- Holds the battery of a small foam boat. The foam can't take a screw or a point load.
- Datum: centre of the foam step that it is bonded to. The step is 86 long and 197 wide, with an open well of 56 × 140 in its middle.
- Battery: 72 × 134 × 36, corners R6, 0.6 kg. It must not slide.
- A metal strap over the battery is held by two M4 screws from above, 82 to either side of the centre. It is taken off to change the battery.
- The boat is turned over to empty leaked water, so the strap then hangs the full 6 N on this part.
- Damp air, now and then some water; low mass counts.
- 50 a year.

The tray spreads the battery's weight over the foam and gives the strap something to pull on. Plywood does both. It bonds well, takes pronged T-nuts and is cheap to rout at 50 a year. The tray is 82 × 194 and 9 mm thick, and fits the step with 1.5 to 2 mm to spare all round.

A pocket of 73 × 135, 3 deep, keeps the battery from sliding with 0.5 mm of play on each side. Inside it, a window of 56 × 118 goes right through to save weight. The battery rests on the ledge of about 8.5 mm that remains.

The strap's T-nuts go in from below, 82 mm either side of the centre, so they pull against the wood and can't come out upward. Seats 15 in diameter and 1.5 deep sink their flanges, and the tray lies flat on its adhesive. They fall beyond the ends of the well, over solid foam.

The model, in CadQuery:

```python
"""Battery tray."""

import cadquery as cq

ROOM_R = 12
PLY_T = 9
TNUT_D = 5.5
TNUT_SEAT_D = 15
TNUT_SEAT = 1.5
BATTERY_L = 72
BATTERY_W = 134
BATTERY_R = 6
TRAY_L, TRAY_W, TRAY_POCKET, TRAY_LEDGE, STRAP_SCREW_Y = 82, 194, 3, 8, 82

pocket = (
    cq.Workplane("XY", origin=(0, 0, PLY_T - TRAY_POCKET))
    .box(BATTERY_L + 1, BATTERY_W + 1, TRAY_POCKET, centered=(True, True, False))
    .edges("|Z")
    .fillet(BATTERY_R)
)

window = (
    cq.Workplane("XY")
    .box(
        BATTERY_L - 2 * TRAY_LEDGE,
        BATTERY_W - 2 * TRAY_LEDGE,
        PLY_T,
        centered=(True, True, False),
    )
    .edges("|Z")
    .fillet(BATTERY_R)
)

tray = (
    cq.Workplane("XY")
    .box(TRAY_L, TRAY_W, PLY_T, centered=(True, True, False))
    .edges("|Z")
    .fillet(ROOM_R)
    .cut(pocket)
    .cut(window)
    .faces("<Z")
    .workplane(origin=(0, 0, 0))
    .pushPoints([(0, s * STRAP_SCREW_Y) for s in (-1, 1)])
    .cboreHole(TNUT_D, TNUT_SEAT_D, TNUT_SEAT)
)

result = tray
```
